The open edge of a digging bucket's side wears away in broken concrete and needs protection on the outside. From the bucket's pivot, with x away from the mouth and z up, the side's edge runs from (−52, −195) down to a rounded corner at (−28, −560), then forward to a toe at (−484, −897). There it meets the top of a hard lip that slopes at 11.5° and ends 18 mm outside the side plate. Behind the lip, from (−352, −870), the bucket's floor carries on at the same slope and ends 6 mm outside the side plate. A top plate overhangs at z = −195. Up to 34 kN can act on one corner as the bucket bites; 160 are needed a year.

This piece is there to be worn, so it is 450 HB wear steel, laser-cut and left flat, since hard plate is awkward to bend.

It is 10 mm thick. The lip reaches 18 mm past the side plate, so 8 mm remains on it for a fillet weld.

The front edge follows the side's edge but stands 3 to 4 mm ahead of it along the upright part, so the cutter meets the concrete first. The plate is 108 mm wide at the top. At the bottom it runs 135 mm along the lip and about 110 mm further along the bucket's floor, so a bite on one corner goes into the lip and the side together. It stops 20 mm below the top plate, which leaves room to weld round the end. A hollow of 106 mm radius at the front avoids a notch where the upright part meets the foot; the back bulges there in a wide curve.

The part in CadQuery (millimetres):

```python
"""Side cutter, drawn flat about the bucket's pivot: x away from the mouth, y up (the brief's z), thickness along z."""

import math
import cadquery as cq


def polar(radius, angle, centre=(0, 0)):
    return (centre[0] + radius * math.cos(math.radians(angle)), centre[1] + radius * math.sin(math.radians(angle)))


def bearing(a, b):
    return math.degrees(math.atan2(b[1] - a[1], b[0] - a[0]))


SHELL_T = 8
BUCKET_SIDE_T = 10
BUCKET_TOP = -180
BUCKET_TOP_T = 15
BUCKET_UNDER = BUCKET_TOP - BUCKET_TOP_T
SHELL = [(-350, -878, 0), (205, -765, 700), (560, -485, 190), (335, BUCKET_UNDER, 0)]
LIP_WIDTH = 170
LIP_SLOPE = bearing(*SHELL[:2])
LIP_ROOT = polar(SHELL_T, LIP_SLOPE + 90, SHELL[0])
SIDE_TOE = polar(35 - LIP_WIDTH, LIP_SLOPE, LIP_ROOT)  # sides and cutters run out over the lip, and carry its ends
SIDE_TIP = polar(12, LIP_SLOPE + 90, SIDE_TOE)

# anticlockwise corners (x, y, radius)
corners = [
    (-54, -215, 4),
    (-32, -558, 106),
    (*SIDE_TIP, 4),
    (*SIDE_TOE, 0),
    (*polar(110, LIP_SLOPE, LIP_ROOT), 20),
    (78, -590, 150),
    (54, -215, 15),
]

plate = cq.Workplane("XY").polyline([(x, y) for x, y, _ in corners]).close().extrude(BUCKET_SIDE_T)
for x, y, radius in corners:
    if radius > 0:
        plate = plate.edges(cq.selectors.NearestToPointSelector((x, y, BUCKET_SIDE_T / 2))).fillet(radius)

result = plate
```
